Six posts hang the upper plate of a lapping machine from a ring above it; 360 are made a year. Each stands on a steel plate 21 thick with an M12 thread, and carries the ring's underside 204 higher, where an M10 screw enters it from above by 17. When the plate sticks to wet work, the six together pull with up to 4,400 N. The plate's turning force takes another way. Slurry splashes the posts and they are wiped down daily. A hose 14 thick passes with its middle 29 from the post's axis.

Splashing slurry and daily wiping call for stainless steel, and 304 is strong enough. One post's share is 733 N, and in its thinnest place, a neck of 9.4, that makes 11 MPa.

It is turned from bright bar of 20.64, whose outside needs no cutting. That leaves nearly 12 to the hose, and gives a broad shoulder round the stud to stand square on the plate.

The M12 stud is turned on in one piece and is 16 long, so it stays within the 21 plate. Its thread stops 3 short of the shoulder, at the neck, so that the shoulder pulls down flat. The M10 hole above is 24 deep for a screw that enters 17. Two flats, 18 apart and 14 high, take a spanner near the foot.

CAD program (FreeCAD, mm):

```python
"""Cage post."""

import FreeCAD as App
import Part
from FreeCAD import Vector

UPPER_T = 30
UPPER_Z = 1345
BACKING_T = 21
BACKING_TOP = UPPER_Z + UPPER_T + BACKING_T
POST_D = 20.64
POST_STUD_L, POST_RELIEF, POST_NECK_D, POST_HOLE, POST_FLATS, POST_FLATS_Z = 16, 3, 9.4, 24, 18, (7, 21)
SPIDER_Z = 1600


def post(high):
    """A post of bright bar with an M12 stud below, an M10 hole above and spanner flats."""
    low, top = POST_FLATS_Z
    edge = 1
    stud_tip = Part.makeCone(12 / 2 - edge, 12 / 2, edge, Vector(0, 0, -POST_STUD_L))
    stud = Part.makeCylinder(12 / 2, POST_STUD_L - POST_RELIEF - edge, Vector(0, 0, -POST_STUD_L + edge))
    neck = Part.makeCylinder(POST_NECK_D / 2, POST_RELIEF, Vector(0, 0, -POST_RELIEF))
    bar = Part.makeCylinder(POST_D / 2, high - edge)
    bar_tip = Part.makeCone(POST_D / 2, POST_D / 2 - edge, edge, Vector(0, 0, high - edge))
    body = stud_tip.multiFuse([stud, neck, bar, bar_tip]).removeSplitter()

    body = body.cut(Part.makeCylinder(10 / 2, POST_HOLE, Vector(0, 0, high - POST_HOLE)))
    for y in (-POST_FLATS / 2 - 4, POST_FLATS / 2):
        body = body.cut(Part.makeBox(POST_D, 4, top - low, Vector(-POST_D / 2, y, low)))
    return body


result = post(SPIDER_Z - BACKING_TOP)
Part.show(result)
```
